The control box on a benchtop crimping press needs a base for its electronics, 600 a year, indoors, at 230 V; x and y (rearward) count from the ram's axis, z from the frame's top, with M5 threads at x ±94, y -6/24. A hood, inside ±131.8 wide and 184.8 mm high, covers it from y -35 to 55 and brings M4 screws at y -6/26, z 10 on both sides and x ±100, y 45 on top; the floor takes a front panel's M4 studs (±116, -24) and a lamp's M8 stem (121, 20). At the back, in (x, z), come a circuit board on six posts for 4.2 mm holes (-119/-19/111, 73/167), an outside heat sink (M3, -102.5/-45.5, 90/150) that a 44.4 x 22 power module must touch at (-74, 120), a rectifier (M4, 94, 118), M16 glands (-112/-42, 22) and M12 fittings (-76, 22 and -116/-90, 52). Four M4 studs for the earth leads are welded to the back's inner face, without holes, at (-5/15/35/55, 30).

Board, cables and lamp sit on the floor or the back, so I make both from one piece of 1.2 mm DC01, laser-cut and bent. With hood and panel off, the electronics then stand open from the front, the top and the sides.

The back ends in an 18 mm flange, and two ears of the same height stand up at the floor's sides. They stiffen thin sheet and carry the nuts for the hood's screws. Reliefs beside the ears keep their bends from tearing. Floor and back are 263 mm wide, 0.3 mm a side less than the hood's inside, and the top flange is narrowed to 260.6 so that it stays clear of the hood's bends.

A window of 52 x 40 mm lets the power module lie directly on the heat sink, with no coated steel between them. The sheet is powder-coated, but the heat sink's seat and the earth points are masked, because they need bare metal.

CAD program (CadQuery, mm):

```python
"""Box chassis. Floor and rear wall"""

import cadquery as cq

CLEAR = {3: 3.4, 4: 4.5, 5: 5.5, 6: 6.6, 8: 9, 10: 11}
STANDOFF_D, CLINCH_HOLE = 4.2, 5.4
FRAME_W, SIDE_T = 200, 12
OUTER = FRAME_W / 2
SIDE_X = OUTER - SIDE_T / 2
SHEET_T = 1.2
BOX_W = 266
BOX_H = 186
PANEL_Y = -35
BOX_BACK = 55
FLANGE = 18
BOX_HALF, BOX_CEILING = BOX_W / 2 - SHEET_T, BOX_H - SHEET_T
BOX_SCREWS = [(s * SIDE_X, y) for s in (-1, 1) for y in (-6, 24)]
HOOD_TOP_X, HOOD_TOP_Y = (-100, 100), (PANEL_Y + 10, BOX_BACK - 10)
HOOD_SIDE_SCREWS = [(-6, 10), (26, 10)]
PANEL_STUDS = [(x, PANEL_Y + 11) for x in (-116, 116)]
INVERTER_AT = (-4, 120)
INVERTER_HOLES = [(x, z) for x in (-115, -15, 115) for z in (-47, 47)]
SINK_AT = (-74, 120)
SINK_SCREWS = [(x, z) for x in (-28.5, 28.5) for z in (-30, 30)]
MODULE_WINDOW = (52, 40)
RECTIFIER_AT = (98, -2)
RECTIFIER_SEAT = (INVERTER_AT[0] + RECTIFIER_AT[0], INVERTER_AT[1] + RECTIFIER_AT[1])
MAINS_AT, SENSOR_GLAND_AT, MOTOR_GLAND_AT = (-112, 22), (-76, 22), (-42, 22)
FUSE_AT, PEDAL_SOCKET_AT = (-116, 52), (-90, 52)
BUSH_HOLE = {8: 8.2, 12: 12.2, 16: 16.2}  # for the lamp's stem, sockets and glands, by thread
LAMP_AT = (121, 20)


def both(half, middle=0):
    return middle - half, middle + half


def shifted(places, by):
    return [(u + by[0], v + by[1]) for u, v in places]


def block(xs, ys, zs):
    return (
        cq.Workplane("XY")
        .box(abs(xs[1] - xs[0]), abs(ys[1] - ys[0]), abs(zs[1] - zs[0]))
        .translate((sum(xs) / 2, sum(ys) / 2, sum(zs) / 2))
    )


ear_y = (PANEL_Y + FLANGE + 2, BOX_BACK - FLANGE - 2)
width = both(BOX_HALF - 0.3)

# floor, rear wall and top flange; the inner bend radius is one thickness
chassis = (
    block(width, (PANEL_Y, BOX_BACK), (0, BOX_CEILING))
    .edges("|X and >Y").fillet(2 * SHEET_T)
    .cut(
        block(width, (PANEL_Y, BOX_BACK - SHEET_T), (SHEET_T, BOX_CEILING - SHEET_T))
        .edges("|X and >Y").fillet(SHEET_T)
    )
    .cut(block(width, (PANEL_Y, BOX_BACK - FLANGE), (BOX_CEILING - SHEET_T, BOX_CEILING)))
)

for s in (-1, 1):
    # narrows the top flange, so that it stays out of the hood's bends
    chassis = chassis.cut(
        block(both(SHEET_T + 0.3, s * BOX_HALF), (PANEL_Y, BOX_BACK), both(5, BOX_CEILING))
    )
    # bend reliefs
    chassis = chassis.cut(
        block((s * (BOX_HALF - 3.5), s * BOX_HALF), (ear_y[0] - 1.5, ear_y[1] + 1.5), (0, SHEET_T))
    )

# side ears
ears = (
    block(both(BOX_HALF), ear_y, (0, FLANGE))
    .edges("|Y and <Z").fillet(2 * SHEET_T)
    .cut(
        block(both(BOX_HALF - SHEET_T), ear_y, (SHEET_T, FLANGE))
        .edges("|Y and <Z").fillet(SHEET_T)
    )
)
chassis = chassis.union(ears)

floor = cq.Workplane("XY")
ear = cq.Workplane("YZ", origin=(-BOX_HALF, 0, 0))
top = cq.Workplane("XY", origin=(0, 0, BOX_CEILING - SHEET_T))
wall = cq.Workplane("XZ", origin=(0, BOX_BACK, 0))

chassis = (
    chassis.copyWorkplane(floor)
    .pushPoints(BOX_SCREWS).circle(CLEAR[5] / 2).cutBlind(SHEET_T)
    .pushPoints(PANEL_STUDS).circle(4 / 2).cutBlind(SHEET_T)
    .pushPoints([LAMP_AT]).circle(BUSH_HOLE[8] / 2).cutBlind(SHEET_T)
    .copyWorkplane(ear)
    .pushPoints(HOOD_SIDE_SCREWS).circle(CLINCH_HOLE / 2).cutBlind(2 * BOX_HALF)
    .copyWorkplane(top)
    .pushPoints([(x, HOOD_TOP_Y[1]) for x in HOOD_TOP_X]).circle(CLINCH_HOLE / 2).cutBlind(SHEET_T)
)

window = block(
    both(MODULE_WINDOW[0] / 2, SINK_AT[0]),
    (BOX_BACK - SHEET_T, BOX_BACK),
    both(MODULE_WINDOW[1] / 2, SINK_AT[1]),
).edges("|Y").fillet(2)

chassis = (
    chassis.cut(window)
    .copyWorkplane(wall)
    .pushPoints(shifted(INVERTER_HOLES, INVERTER_AT)).circle(STANDOFF_D / 2).cutBlind(SHEET_T)
    .pushPoints(shifted(SINK_SCREWS, SINK_AT)).circle(CLEAR[3] / 2).cutBlind(SHEET_T)
    .pushPoints([RECTIFIER_SEAT]).circle(CLINCH_HOLE / 2).cutBlind(SHEET_T)
    .pushPoints([MAINS_AT, MOTOR_GLAND_AT]).circle(BUSH_HOLE[16] / 2).cutBlind(SHEET_T)
    .pushPoints([SENSOR_GLAND_AT, FUSE_AT, PEDAL_SOCKET_AT]).circle(BUSH_HOLE[12] / 2).cutBlind(SHEET_T)
)

result = chassis
```
